Inside a robot's aluminium forearm, a cable and an air hose lie beside a drive shaft that turns at 1,870 rpm, and something must keep them off it along the forearm's front half. Measured from the bottom of a 65.2 mm seat, 14 mm deep, in the ring that steadies the shaft half way, the forearm's mouth has a bore of 65.2 mm from 613 to 631 mm, and the wrist's bearing carrier closes the way at 633 mm. The seat has no shoulder: its last 1.5 mm taper to 65 mm, the bore that holds the shaft's steady bearing. The shaft is 48 mm thick, with a 56 mm nut at its front end; the only load is the lines' weight and rubbing, from 0 to 45 °C, for 400 robots a year.

A plain tube does the whole job, and both bores are made for one of 65 mm. I pick 65 x 62 mm in 6063-T6, cut to length with no further machining. It has to be drawn tube, whose mean outside diameter keeps within about 0.15 mm: extruded tube may be some 0.4 mm over, and wouldn't enter the 65.2 mm bores. The 62 mm bore leaves 3 mm round the nut, the largest thing that turns inside, and the smooth outside doesn't chafe the lines.

At 629 mm long it fills the steady's seat, reaches 16 mm into the forearm's mouth and stops 4 mm before the bearing carrier. That gap absorbs the sawing tolerance, so the tube can never push the carrier off its face.

I fix it with retaining compound in the steady ring only; the front end is free to slide. A tube just under 65 mm would slip through the seat's taper and carry compound to the bearing, so each tube is marked 14 mm from its rear end and goes in no further than the mark. Being aluminium like the forearm, it grows at the same rate. It weighs 0.5 kg, where steel of the same size would weigh 1.5.

The model, in OpenSCAD:

```openscad
// Front guard.

$fn = 96;

FORE_L = 1550;
FORE_END = 1316;
// where J5's long shaft begins, and how far from the wrist's axis it ends
INNER_START = -96;
INNER_TIP = 120;
SHAFT_MIDDLE = (INNER_START + FORE_L - INNER_TIP) / 2;
STEADY_SEAT = 16;
FLOAT = 4;
SHAFT_GUARD = [65, 62];
CARTRIDGE_X = FORE_END - FORE_L;

CARTRIDGE_END = 8 - CARTRIDGE_X;
FRONT_GUARD_L = FORE_L - CARTRIDGE_END - FLOAT - SHAFT_MIDDLE - STEADY_SEAT / 2;

module sleeve(bore, d, a, b) {
    translate([0, 0, a])
        linear_extrude(height = b - a)
            difference() {
                circle(d = d);
                circle(d = bore);
            }
}

sleeve(SHAFT_GUARD[1], SHAFT_GUARD[0], 0, FRONT_GUARD_L);
```
